One shaft carries the motor's rotor, the fan and all stages of a vertical coolant pump. Heights count from the tank lid's top face.

- Ball bearings: 17 mm bore at 6 to 20 mm, which takes the thrust and is kept from below by a 17 × 1 mm circlip; 15 mm bore at 194 to 205 mm.
- Rotor core: 20 mm bore, 56 to 146 mm, pressed on.
- Fan: 214.5 to 223.5 mm, 11.9 mm bore with a flat 5 mm off the axis, kept by a clip.
- Shaft seal: for 16 mm, −53 to −28 mm. Its spring closes 5 mm during assembly.
- Impellers and spacers: 12.1 mm bores, clamped from −53 to −174.5 mm by an M8 lock nut. Driven hubs lie between −57.5 and −166.5 mm, each with two opposite tongues 3.9 mm wide, 4.6 mm from the axis.
- The shaft is held at the fan end while the nut is tightened to 8 N m.
- Load: 4.2 N m at 3,450 rpm, and 450 N toward the inlet.
- Coolant: up to 90 °C.
- Yearly: 10,000.

Everything has to slide on from one end or the other, so the shaft is thickest at a 22.6 mm collar and steps down both ways. It is turned from 420 stainless bar, which stands the coolant, and its seats are ground.

- **Collar:** 20 to 56 mm. Its lower face rests on the thrust bearing and passes the 450 N on; its upper face stops the rotor core.
- **Seats:** 17.005 and 15.005 mm for the bearings, 20.05 mm for the core. Above the core the shaft drops to 19.3 mm, so the core is pressed only over its own seat.
- **Drive:** two grooves 4 mm wide leave 9 mm between their floors. Even a plain 9 mm core would see only 16 × 4,200/(π × 9³) = 29 MPa. Tightening the nut puts 8 N m through it, which makes 56 MPa, still little for 420 steel.
- **Groove length:** they run 6.5 mm below the last hub. Every hub is engaged before the nut takes up the seal spring's 5 mm. At the top a 4 mm end mill ends the grooves at −54.5 mm, 1.5 mm short of the seal's 16 mm seat. A 20 mm disc cutter would be quicker, but its run-out would reach 4.1 mm up into the seat, to −48.9 mm, and leave sharp edges there. The seal's O-ring would have to slide over them and could be cut.
- **Fan end:** a flat 5 mm from the axis drives the fan, and a spanner holds the shaft by it.

CAD program (FreeCAD, mm):

```python
"""Shaft."""

import FreeCAD as App
import Part
from FreeCAD import Vector

STAGES = 4
PITCH = 27
STACK_TOP = -40
SHEET = 1
SEAMS = [STACK_TOP - PITCH * k for k in range(1, STAGES + 1)]
SHROUD_TOP = 3
VANE_H = 5
BACK_T = 1.5
BACK_Z = SHROUD_TOP + VANE_H
SPACER_L = PITCH - BACK_T
PRIMER_Z = SEAMS[-1] + BACK_Z - SPACER_L - SHEET
LOWER, UPPER = (17, 26.6, 47, 14), (15, 21.4, 35, 11)  # 6303, 6202: bore, inner ring, outside, width
LOWER_Z = 6
UPPER_Z = 194
CLIP_T = 1
CLIP_GROOVE = 1.3
SHAFT_CLIP_D = 16.2
SEAL_D = 16
SEAT_Z = -18
SEAL_L = 35
SHOULDER_Z = SEAT_Z - SEAL_L
STOP_RING_L = SHOULDER_Z - (SEAMS[0] + BACK_Z + BACK_T)
SPLINE_D, SPLINE_ANGLES, SPLINE_W, SPLINE_ROOT = 12, (90, 270), 4, 4.5
SPLINE_END = PRIMER_Z - 6.5  # every hub is on the spline before the nut takes up the seal spring's 5 mm
NUT_THREAD, RELIEF_D, RELIEF_L, SHAFT_TIP, SHAFT_TOP = 8, 6.2, 2.5, -187.5, 227.5
COLLAR_D, CORE_SEAT_D, BODY_D, STEP_Z = 22.6, 20, 19.3, 1
FAN_SEAT_D, FAN_FLAT, FAN_Z, FAN_HUB_L, FAN_GROOVE_D = 12, 5, 214.5, 9, 9
PRESS = 0.05
BEARING_FIT = 0.005
CORE_Z = 56
CORE_L = 90


def revolved(points):
    """Revolves the half section (r, z) about Z."""
    corners = [Vector(r, 0, z) for r, z in points]
    face = Part.Face(Part.makePolygon(corners + corners[:1]))
    return face.revolve(Vector(0, 0, 0), Vector(0, 0, 1), 360)


def make_ring(outside, bore, length):
    return Part.makeCylinder(outside / 2, length).cut(Part.makeCylinder(bore / 2, length))


def shaft_profile():
    """(r, z) from the tip to the fan end. Each step is (diameter, where it starts); small steps are led in."""
    steps = [(NUT_THREAD, SHAFT_TIP), (SPLINE_D, SPLINE_END), (SEAL_D, SHOULDER_Z), (LOWER[0] + BEARING_FIT, STEP_Z),
             (COLLAR_D, LOWER_Z + LOWER[3]), (CORE_SEAT_D + PRESS, CORE_Z), (BODY_D, CORE_Z + CORE_L + 2),
             (UPPER[0] + BEARING_FIT, UPPER_Z), (FAN_SEAT_D, FAN_Z)]
    # depth and length; without a depth it takes the whole step
    lead_in = {SHAFT_TIP: (1, 1), SPLINE_END: (0.3, 0.3), SHOULDER_Z: (0.3, 1), STEP_Z: (None, 1),
               CORE_Z + CORE_L + 2: (None, 1), FAN_Z: (0.4, 1), SHAFT_TOP: (0.5, 0.5)}
    points = []
    for (d, z0), z1 in zip(steps, [z for _, z in steps[1:]] + [SHAFT_TOP]):
        a, b = lead_in.get(min(z0, CORE_Z), (0, 0)), lead_in.get(max(z1, CORE_Z), (0, 0))
        points += [(d / 2 - a[0], z0)] if a[0] else []
        points += [(d / 2, z0 + a[1]), (d / 2, z1 - b[1])]
        points += [(d / 2 - b[0], z1)] if b[0] else []
    return points


SHAFT_GROOVES = [(RELIEF_D, SPLINE_END - RELIEF_L, RELIEF_L), (SHAFT_CLIP_D, LOWER_Z - CLIP_T - 0.1, CLIP_GROOVE),
                 (FAN_GROOVE_D, FAN_Z + FAN_HUB_L - 0.1, CLIP_GROOVE)]
SPLINE_STOP = SHOULDER_Z - STOP_RING_L + 1  # where the end mill's centre stops; the grooves end below the seal's seat


def spline_cutter():
    """The slot that an end mill cuts for one spline groove, on the +X side."""
    x, radius = SPLINE_ROOT, SPLINE_W / 2
    a, b = Vector(x, radius, SPLINE_END), Vector(x, radius, SPLINE_STOP)
    c, d = Vector(x, -radius, SPLINE_STOP), Vector(x, -radius, SPLINE_END)
    curves = [Part.LineSegment(a, b), Part.Arc(b, Vector(x, 0, SPLINE_STOP + radius), c),
              Part.LineSegment(c, d), Part.Arc(d, Vector(x, 0, SPLINE_END - radius), a)]
    return Part.Face(Part.Wire([curve.toShape() for curve in curves])).extrude(Vector(SPLINE_D, 0, 0))


shaft = revolved([(0, SHAFT_TIP), *shaft_profile(), (0, SHAFT_TOP)])
for d, z, width in SHAFT_GROOVES:
    shaft = shaft.cut(make_ring(COLLAR_D, d, width).translated(Vector(0, 0, z)))
for a in SPLINE_ANGLES:
    shaft = shaft.cut(spline_cutter().rotated(Vector(0, 0, 0), Vector(0, 0, 1), a))
shaft = shaft.cut(Part.makeBox(FAN_SEAT_D, FAN_SEAT_D, SHAFT_TOP - FAN_Z,
                               Vector(FAN_FLAT, -FAN_SEAT_D / 2, FAN_Z + 1)))

result = shaft
Part.show(result)
```
